Datum: fuselage nose station x, centre plane y, floor z; mm.

- Carries the front leg spring of a 12 kg drone and leads landing loads into the fuselage walls, past the batteries.
- Leg spring: top face at z 111, four M4 screws at x 269 ± 9, y ± 12. One foot, at y 133, may push up with 285 N.
- Tapped plate for those screws: 28 x 34 x 5, underside at z 119.
- Fuselage: 1.1 skin in two halves, about 142 wide, belly at z 113. Belly window x 247 to 291. The keel seam needs backing from x 197 to 387.
- Batteries: 84 wide, from z 128 up, on a tray 60 wide with its underside at z 125.
- Power leads: a pair along each wall, near y 54, z 164 and near y -54, z 157. On the fuse's side two more, 6.3 thick, serve the fuse: one at y -53, z 170 rises to its underside, and one runs into its front end at y -52.5, z 200.
- Fuse: two M3 screws at x 271 and 291, y -59.5, z 200.
- Air vents in both walls: x 249 to 312, z 171 to 184.
- 60 a year.

One foot at 285 N tries to lever the spring off the belly. About the pad's edge, 22 mm out, that is 32 N m, and the two far screws hold it with some 430 N each. Thread in plastic would creep, so the screws pass through 4.5 mm holes into the metal plate, which sits in a pocket and spreads the pull.

The batteries fill the middle, so the block becomes a U: solid up to z 145, then a channel up each wall to z 222, with 2 mm flanges and a 1.5 mm back bonded to the skin. This spreads the load over both walls instead of the thin belly.

I sinter it in PA12, since it follows a doubly curved shell and has many cut-outs. It has slots for the leads, windows behind the vents and two bosses for the fuse's inserts. A raised pad fills the belly window and meets the spring. Tongues 24 mm wide and 1 mm thick run fore and aft behind the keel seam.

CAD program (CadQuery, mm):

```python
"""Leg block. A frame round the packs, which hands the legs' loads to both side walls; its tongues back the keel's seam"""

import math
import cadquery as cq

SIDES = -1, 1
PLY = 3
INSERT_D, INSERT_L = 4, 4  # M3 heat-set insert
M4_CLEAR = 4.5
HULL = [(48, 20, 154, 194, 2), (75, 33, 140, 209, 2), (108, 46, 128, 227, 2.1), (160, 58, 118, 249, 2.3), (215, 66, 114, 265, 2.4),
        (275, 71, 113, 275, 2.5), (370, 73, 114, 277, 2.5), (490, 73, 118, 273, 2.5), (620, 68, 124, 265, 2.4), (760, 58, 132, 254, 2.3),
        (900, 46, 143, 240, 2.2), (1040, 34, 154, 226, 2.1), (1160, 26, 163, 215, 2.1), (1260, 19, 169, 205, 2), (1306, 14, 172, 199, 2)]
LINING = 1.3
HULL_STATIONS = 27
HULL_DRAFT = 0.04  # the halves lean toward the seam to leave their tools
LEG_WINDOW = (247, 291, 119, 9, -1)  # side view: x0, x1, z of the long edge, radius, out; out is up or down
LEDGE_T = 1.5
VENT_Z = 173
VENT_RISE = 9
BACKING, BUTT = (24, 1), 0.2  # strips bonded behind the seam of the halves, and the gap at their ends
STOP_X = 194
FRONT_X = 387.5
TRAY_Z = 125
TRAY_W = 60
PACK = (186, 84, 59)
PACK_R = 10
FUSE = (56, 18, 14)
FUSE_AT = (281, -59.5, 200)
FUSE_PITCH = 20
LEAD_WAY = (55, 163)  # y, z of the ways beside the packs
LEG_X = 269
LEG_Z = 111
LEG_W = 32
LEG_SCREWS = [(a * 9, s * 12) for a in SIDES for s in SIDES]
LEG_PLATE, LEG_PLATE_Z = (28, 34, 5), 119  # tapped plate inside the leg block
LEG_FRAME, LEG_FRAME_Z, LEG_WEB = (245, 318), (145, 222), 2  # its ends; solid up to the first height, a channel up to the second


def brick(x0, x1, y0, y1, z0, z1):
    return cq.Workplane("XY").box(x1 - x0, y1 - y0, z1 - z0, centered=False).translate((x0, y0, z0))


def row_at(rows, x):
    """The row at x, on curves that pass through the given rows and never overshoot them."""
    k = min(max(sum(r[0] <= x for r in rows) - 1, 0), len(rows) - 2)

    def rate(i):
        return [(v - u) / (rows[i + 1][0] - rows[i][0]) for u, v in zip(rows[i], rows[i + 1])]

    def slope(i):
        if i in (0, len(rows) - 1):
            return rate(min(i, len(rows) - 2))
        return [2 * p * q / (p + q) if p * q > 0 else 0 for p, q in zip(rate(i - 1), rate(i))]

    h = rows[k + 1][0] - rows[k][0]
    t = (x - rows[k][0]) / h
    return [(1 + 2 * t) * (1 - t) ** 2 * a + t * (1 - t) ** 2 * h * p + t * t * (3 - 2 * t) * b + t * t * (t - 1) * h * q
            for a, b, p, q in zip(rows[k], rows[k + 1], slope(k), slope(k + 1))]


def oval(rows, x, inset=0, draft=0):
    """The section at x, inset from the outside. Its halves lean by draft toward the plane of symmetry."""
    _, half, z0, z1, n = row_at(rows, x)
    wall = [inset * math.hypot(1, (q - p) / 2) for p, q in zip(row_at(rows, x - 1), row_at(rows, x + 1))]
    half, z0, z1 = half - wall[1], z0 + wall[2], z1 - wall[3]
    edges = []
    for side in SIDES:
        points = []
        for k in range(13):
            c, s = math.cos(k * math.pi / 12), math.sin(k * math.pi / 12)
            r = (abs(c) ** n + abs(s) ** n) ** (-1 / n)
            points.append(cq.Vector(x, side * half * r * s, (z0 + z1) / 2 - ((z1 - z0) / 2 - draft * half * r * s) * r * c))
        step = half * math.pi / 12
        tangents = [cq.Vector(0, side, draft) * step, cq.Vector(0, -side, draft) * step]
        edges.append(cq.Edge.makeSpline(points, tangents=tangents, parameters=[float(k) for k in range(13)], scale=False))
    return cq.Wire.assembleEdges(edges)


def body(rows, x0, x1, count, inset=0, draft=0):
    return cq.Solid.makeLoft([oval(rows, x0 + (x1 - x0) * k / (count - 1), inset, draft) for k in range(count)])


def hull(inset=0):
    return body(HULL, HULL[0][0], HULL[-1][0], HULL_STATIONS, inset, HULL_DRAFT)


def hull_between(x0, x1, inset=0):
    return cq.Workplane(obj=hull(inset)).intersect(brick(x0, x1, -100, 100, 0, 400))


def opening(x0, x1, z, radius, out, gap=0):
    """An opening of the fuselage, right across it, with a gap all round."""
    z0, z1 = sorted((z + out * gap, z + out * (120 - gap)))
    return brick(x0 + gap, x1 - gap, -100, 100, z0, z1).edges("|Y").fillet(radius - gap)


def behind_seam(x0, x1, up):
    """The room of a backing strip along the back or the keel."""
    return brick(x0 + BUTT, x1 - BUTT, -BACKING[0] / 2, BACKING[0] / 2, *sorted((190, 190 + up * 100)))


def plug_for(window):
    """What closes a window of the skin flush."""
    return hull_between(window[0] - 10, window[1] + 10).intersect(opening(*window, gap=0.3))


(x0, x1), (solid, top) = LEG_FRAME, LEG_FRAME_Z
block = (
    brick(x0, x1, -80, 80, 100, top)
    .union(behind_seam(STOP_X + PLY, FRONT_X, -1))
    .intersect(hull_between(STOP_X, FRONT_X, LINING))
    .cut(hull_between(STOP_X, x0, LINING + BACKING[1]))
    .cut(hull_between(x1, FRONT_X, LINING + BACKING[1]))
    .cut(hull_between(x0 + LEG_WEB, x1 - LEG_WEB, LINING + LEDGE_T).intersect(brick(x0, x1, -80, 80, solid, 300)))
)

# packs, tray and leads
pack_w, pack_z = PACK[1] + 2, TRAY_Z + PLY - 1
packs = brick(x0, x1, -pack_w / 2, pack_w / 2, pack_z, pack_z + 200).edges("|X").fillet(PACK_R + 1)
tray = brick(x0, x1, -(TRAY_W + 1) / 2, (TRAY_W + 1) / 2, TRAY_Z, TRAY_Z + 2 * PLY)
leads = (
    cq.Workplane("YZ", origin=(x0, 0, 0))
    .pushPoints([(s * (LEAD_WAY[0] - 1), LEAD_WAY[1] + 1) for s in SIDES])
    .slot2D(26, 9, 90)
    .pushPoints([(FUSE_AT[1] + FUSE[2] / 2, FUSE_AT[2])])
    .slot2D(13, 8, 90)
    .extrude(x1 - x0)
)
block = block.cut(packs).cut(tray).cut(leads)

# behind the vents
vents = (
    cq.Workplane("XY", origin=((x0 + x1) / 2, 0, VENT_Z + VENT_RISE / 2))
    .box(x1 - x0 - 2 * LEG_WEB - 2, 160, VENT_RISE + 6)
    .edges("|Y")
    .fillet(2)
)
block = block.cut(vents)

fuse_screws = [(FUSE_AT[0] + s * FUSE_PITCH / 2, FUSE_AT[2]) for s in SIDES]
driver_ways = cq.Workplane("XZ").pushPoints(fuse_screws).circle(5).extrude(-80)  # ways for the driver
fuse_plane = cq.Workplane("XZ", origin=(0, FUSE_AT[1], 0))
bosses = fuse_plane.pushPoints(fuse_screws).circle(INSERT_D).extrude(20)
inserts = (
    cq.Workplane("XZ", origin=(0, FUSE_AT[1], 0))
    .pushPoints(fuse_screws)
    .circle(INSERT_D / 2)
    .extrude(INSERT_L + 2)
)
block = (
    block.cut(driver_ways)
    .union(bosses.intersect(hull_between(x0, x1, LINING + LEDGE_T / 2)))
    .cut(inserts)
)

block = block.union(plug_for(LEG_WINDOW).intersect(brick(0, 400, -29, 29, 0, TRAY_Z)))
foot = cq.Workplane("XY", origin=(LEG_X, 0, LEG_Z)).rect(LEG_W - 2, 44).extrude(7).edges("|Z").fillet(3)
screws = cq.Workplane("XY", origin=(LEG_X, 0, LEG_Z)).pushPoints(LEG_SCREWS).circle(M4_CLEAR / 2).extrude(10)
plate = (
    cq.Workplane("XY", origin=(LEG_X, 0, LEG_PLATE_Z))
    .rect(LEG_PLATE[0] + 0.4, LEG_PLATE[1] + 0.4)
    .extrude(10)
    .edges("|Z")
    .fillet(5.2)
)
result = block.union(foot).cut(screws).cut(plate)
```
